Drivers plug the lead into the end of the servo, often with wet hands. Design the socket body so that water in the plug stays outside and plugging forces never reach the solder. Datum: centre of the case's underside, x towards the port, mm.

- Plug: 7.9 × 2.7, three contacts at 2.54 pitch, must go in one way only.
- Contacts: bought right-angle pins, 0.64 square, legs at x 14.1 down into the board, whose top is at z 3.5.
- End wall: x 17.5 to 20.5, with a port 11.1 × 5.9, its corners rounded to 1.65, centred at z 7.3. A rubber sleeve, 0.65 thick when squeezed, fills the gap round your part; its 0.5 flange needs backing inside the wall.
- Two M1.6 screws come up through the board at (14, ±7) into a case step at z 4.5.
- Free room: from x 12, up to z 10, 11.4 wide; 17.4 wide below the step.

3,000 a year.

Pushing pins into a finished housing would leave leaks beside them, so the body is moulded round all three. Glass-filled PBT is stiff enough for thin walls and stands the soldering.

- The nose is 9.8 × 4.6 mm, the port less the sleeve on each side. It ends flush with the case.
- The mouth is 8 × 2.8 mm and 5.5 mm deep, with about 0.8 mm of wall left just behind its chamfered rim. Two cut corners key the plug. The floor behind it is closed, 2 mm thick.
- A shoulder at x 17 backs the sleeve's flange.
- Two lugs, 1 mm thick, fill the space between board and case step. The screws pass through them, so push and pull go into the case.
- Except on the 1 mm foot and lugs, the walls have 0.6 degrees of draft. A slide forms nose and mouth, which keeps flash off the sealing face.

CAD program (build123d, mm):

```python
"""Lead socket. Its lugs lie between board and case, so that the plug's push and pull go into the case."""

from build123d import *

LENGTH = 41
EDGE = 0.15  # broken edges
MOTOR_SCREW_HOLE = 1.7
BAY_END = 17.5
BOARD_TOP = 3.5
BOARD_THICK = 0.8
BOARD_SCREW_X = 14
BOARD_SCREW_Y = 7
LEAD_STICKOUT = 0.6
SOCKET_Z, SOCKET_BACK, SOCKET_SHOULDER, SOCKET_WIDTH, SOCKET_TOP, SOCKET_DRAFT = 7.3, 13, 17, 10.2, 9.85, 0.6
NOSE_WIDTH, NOSE_HEIGHT, NOSE_R, NOSE_LEAD_IN = 9.8, 4.6, 1, 0.2
LUG_SPAN = 17.2
LUG_LENGTH = 6
LUG_WIDTH = 3.1
LUG_THICK = 1
PLUG_WIDTH, PLUG_HEIGHT, PLUG_DEPTH, PLUG_KEY = 8, 2.8, 5.5, 0.6
CONTACT_PITCH = 2.54
CONTACT_SIDE = 0.64
CONTACT_LENGTH = 5
SOCKET_LEG_X = 14.1
BOARD_SCREWS = [(BOARD_SCREW_X, y) for y in (-BOARD_SCREW_Y, BOARD_SCREW_Y)]
SOCKET_LEGS = [(SOCKET_LEG_X, k * CONTACT_PITCH) for k in (1, 0, -1)]
BOARD_BOTTOM = BOARD_TOP - BOARD_THICK
PORT_PLANE = Plane((BAY_END, 0, SOCKET_Z), x_dir=(0, 1, 0), z_dir=(1, 0, 0))  # the inside of the end wall
END_WALL, FLANGE_THICK = LENGTH / 2 - BAY_END, BAY_END - SOCKET_SHOULDER
LUG_TOP, PLUG_FLOOR = BOARD_TOP + LUG_THICK, LENGTH / 2 - PLUG_DEPTH


def nose_outline(grow=0):
    with BuildSketch() as outline:
        RectangleRounded(NOSE_WIDTH + 2 * grow, NOSE_HEIGHT + 2 * grow, NOSE_R + grow)
    return outline.sketch


def mouth_outline():
    """Its two cut corners key the plug."""
    with BuildSketch() as outline:
        Rectangle(PLUG_WIDTH, PLUG_HEIGHT)
        chamfer(outline.vertices().group_by(Axis.Y)[-1], PLUG_KEY)
    return outline.sketch


def make_socket_pin():
    """A right-angle header pin; its leg stands on the z axis, and heights are the servo's."""
    half, tip, end = CONTACT_SIDE / 2, PLUG_FLOOR + CONTACT_LENGTH - SOCKET_LEG_X, BOARD_BOTTOM - LEAD_STICKOUT
    with BuildPart() as pin:
        with BuildSketch(Plane.XZ):
            Polygon((-half, end), (half, end), (half, SOCKET_Z - half), (tip, SOCKET_Z - half), (tip, SOCKET_Z + half), (-half, SOCKET_Z + half), align=None)
        extrude(amount=half, both=True)
        chamfer(pin.faces().sort_by(Axis.X)[-1].edges(), EDGE)
    return pin.part


nose, mouth, pin = nose_outline(), mouth_outline(), make_socket_pin()
shoulder, face = PORT_PLANE.offset(-FLANGE_THICK), PORT_PLANE.offset(END_WALL)
with BuildPart() as socket:
    with BuildSketch(Plane.XY.offset(LUG_TOP)) as foot:
        with Locations(((SOCKET_BACK + SOCKET_SHOULDER) / 2, 0)):
            Rectangle(SOCKET_SHOULDER - SOCKET_BACK, SOCKET_WIDTH)
    extrude(foot.sketch, SOCKET_TOP - LUG_TOP, taper=SOCKET_DRAFT)
    extrude(foot.sketch, -LUG_THICK)
    with BuildSketch(Plane.XY.offset(BOARD_TOP)):
        with Locations((BOARD_SCREW_X, 0)):
            with GridLocations(0, LUG_SPAN - LUG_LENGTH, 1, 2):
                SlotOverall(LUG_LENGTH, LUG_WIDTH, rotation=90)
    extrude(amount=LUG_THICK)
    lug_tops = socket.faces().filter_by(Plane.XY).filter_by_position(Axis.Z, LUG_TOP - 0.001, LUG_TOP + 0.001)
    fillet([edge for edge in lug_tops.edges().filter_by(Axis.X) if abs(edge.center().Y) < SOCKET_WIDTH / 2 + 0.01], 2 * EDGE)
    with Locations(*BOARD_SCREWS):
        Hole(MOTOR_SCREW_HOLE / 2)
    # Nose and mouth, each with its lead-in
    extrude(shoulder.offset(-FLANGE_THICK) * nose, END_WALL + 2 * FLANGE_THICK, taper=SOCKET_DRAFT)
    extrude(face.offset(-PLUG_DEPTH) * mouth, PLUG_DEPTH, taper=-SOCKET_DRAFT, mode=Mode.SUBTRACT)
    chamfer(socket.faces().sort_by(Axis.X)[-1].edges(), NOSE_LEAD_IN)
    with Locations(*SOCKET_LEGS):
        add(pin, mode=Mode.SUBTRACT)

result = socket.part
```
